Design the carrier from which a 0.67 kg safety laser scanner hangs in the corner of a driverless vehicle. Take the scanner's axis as datum, with y pointing into the vehicle. The scanner's top face has four M5 threads at x ±30, y ±25 mm. Three M5 studs rise from a welded ledge at x ±20, y 82.5 and at x 0, y 132.5 mm; nuts above and below the carrier set height, pitch and roll. The ledge is 56 mm wide and ends at y 141.5 mm with its two corners cut back by 20 mm, because the battery and an electronics tray are lifted past it. A cover lies 15 mm above the scanner's top face. The beam is aimed to tenths of a degree. Production takes 500 a year.

The scanner hangs 82.5 mm out from the nearest studs, so the carrier must hold its angle. A flat 3 mm plate of S235 is enough. Taken as 60 mm wide, it slopes by 6.6 × 82.5² / (2 × 210,000 × 135) = 0.0008 rad, or 0.05°. One flat of a nut on the 50 mm stud base moves the beam by 0.15°, so levelling takes that up.

The plate is laser-cut, tumbled and zinc plated, with no bends. It is 80 mm wide over the scanner and tapers to the ledge's 56 mm. Its rear corners are cut back like the ledge's, so that it doesn't stand in the way of what is lifted past. Corners are rounded to 6 mm.

All seven holes are 5.5 mm, which leaves the studs room when the plate tilts.

CAD program (CadQuery, mm):

```python
"""Scanner plate."""

import math
import cadquery as cq

LENGTH = 800
WIDTH = 580
SCANNER_INSET = 68
LEVELLERS = [(-20, 16), (20, 16), (0, 66)]
SCANNER_SCREWS = [(x, y) for x in (-30, 30) for y in (-25, 25)]
SHEET = 3
BAY_X, BAY_Y, BAY_CUT = 210, 320, 70  # half width, half length and corner cut of the vehicle's inner wall; the ledge is folded from it across a cut corner
WING_FLANGE, WING_TAPER = (56, 75), 20  # the ledge under the studs: width and depth from that wall; its corners are cut back, so that battery and electronics tray lift past it
CLEAR = {3: 3.4, 4: 4.5, 5: 5.5, 6: 6.6, 8: 9}  # ISO 273, medium

WING = (BAY_CUT / 2 - BAY_X, BAY_CUT / 2 - BAY_Y)  # middle of the end wall's wing on the scanner's side
SCANNER_XY = (SCANNER_INSET - WIDTH / 2, SCANNER_INSET - LENGTH / 2)
SCANNER_TO_WING = math.dist(SCANNER_XY, WING)
SCANNER_STUDS = [(x, y + SCANNER_TO_WING) for x, y in LEVELLERS]


def make_scanner_plate():
    half, back = WING_FLANGE[0] / 2, SCANNER_TO_WING + WING_FLANGE[1]
    flank = [(40, -36), (40, 36), (half, back - WING_TAPER), (half - WING_TAPER, back)]
    return (
        cq.Workplane("XY")
        .polyline(flank + [(-x, y) for x, y in flank[::-1]])
        .close()
        .extrude(SHEET)
        .edges("|Z")
        .fillet(6)
        .faces(">Z")
        .workplane(origin=(0, 0, 0))
        .pushPoints(SCANNER_SCREWS + SCANNER_STUDS)
        .hole(CLEAR[5])
    )


result = make_scanner_plate()
```
